- Corner leg of a robot table, in a frame of 40 mm slotted profiles with 8 mm slots.
- Heights are above the floor.
- Foot: levelling foot with an M12 stud; the leg starts at 40 mm and the stud reaches 61 mm.
- Top: a 3 mm cap, pressed into the profile's core, ends flush with the table at 850 mm.
- Two faces at right angles each take the end of a 40 × 80 rail, with screw cores at 790 and 830 mm.
- The same faces take 40 × 40 stretchers: one core at 180 mm on the side face, one at 220 mm on the end face.
- Diagonal braces screw to slot nuts on the two inner faces, at 110 and about 675 mm.
- Upright load: up to 1.2 kN.
- 3,000 a year.

A 40 × 40 slotted profile matches the rails and already has the slots for the braces' nuts. Its section is about 800 mm², so 1.2 kN gives 1.5 MPa; joints decide the design, not strength.

The leg is sawn to 807 mm from 6063-T6, drilled and anodised. Long M8 bolts pass right through it into the ends of the rails, in 9 mm holes. Bolts from two directions would meet in the middle if they were level. The side rail is therefore bolted at its lower core and the end rail at its upper one, 40 mm apart; the stretchers are staggered in the same way.

The core at the bottom is opened and tapped M12, 26 mm deep, for the foot. The top stays plain for the cap's peg.

CAD program (CadQuery, mm):

```python
"""Front leg. Its lower end lies on z = 0, which is 40 mm above the floor."""

import math
import cadquery as cq

TABLE_Z = 850  # table top above the floor


def rise(length, degrees):
    return length * math.tan(math.radians(degrees))


PITCH = {3: 0.5, 4: 0.7, 5: 0.8, 6: 1, 8: 1.25, 10: 1.5, 12: 1.75, 16: 1.5}
CLEAR = {3: 3.4, 4: 4.5, 5: 5.5, 6: 6.6, 8: 9, 10: 11}

P, SLOT, LIP, SLOT_W, SLOT_DEEP, CORE = 40, 8, 4.5, 20, 12, 6.8  # slotted profile
FEET = 40
CAP_T = 3
UPPER_CORE = TABLE_Z - P / 2
LOWER_CORE = TABLE_Z - 1.5 * P
SIDE_STRETCHER_Z = 180
END_STRETCHER_Z = 220
FOOT_M = 12

length = TABLE_Z - CAP_T - FEET
h = P / 2

# Outline and voids of the profile
slot = [(SLOT / 2, 0), (SLOT / 2, LIP), (SLOT_W / 2, LIP), (SLOT_W / 2, LIP + 2.5), (SLOT / 2 + 1, SLOT_DEEP)]
slot = [(-u, v) for u, v in slot] + slot[::-1]
half = [(-h, -h), *[(u, v - h) for u, v in slot], (h, -h), *[(h - v, u) for u, v in slot]]
outside = half + [(-u, -v) for u, v in half]

bar = (
    cq.Workplane("XY")
    .polyline(outside).close()
    .rarray(12.5 + 18, 12.5 + 18, 2, 2).rect(18 - 12.5, 18 - 12.5)
    .moveTo(0, 0).circle(CORE / 2)
    .extrude(length)
)

# bolt
holes_x = [(0, LOWER_CORE - FEET), (0, SIDE_STRETCHER_Z - FEET)]
holes_y = [(0, UPPER_CORE - FEET), (0, END_STRETCHER_Z - FEET)]
for plane, spots in (("YZ", holes_x), ("XZ", holes_y)):
    bar = bar.cut(cq.Workplane(plane).pushPoints(spots).circle(CLEAR[8] / 2).extrude(P, both=True))

# foot
depth = 26
drill = round(FOOT_M - PITCH[FOOT_M] + 0.01, 1)
deep = depth + 3 * PITCH[FOOT_M]  # drilled three pitches deeper
foot = (
    cq.Workplane("XZ")
    .polyline([
        (0, 0),
        (FOOT_M / 2, 0),
        (FOOT_M / 2, depth),
        (drill / 2, depth),
        (drill / 2, deep),
        (0, deep + rise(drill / 2, 20)),
    ])
    .close()
    .revolve(360, (0, 0, 0), (0, 1, 0))
)

result = bar.cut(foot)
```
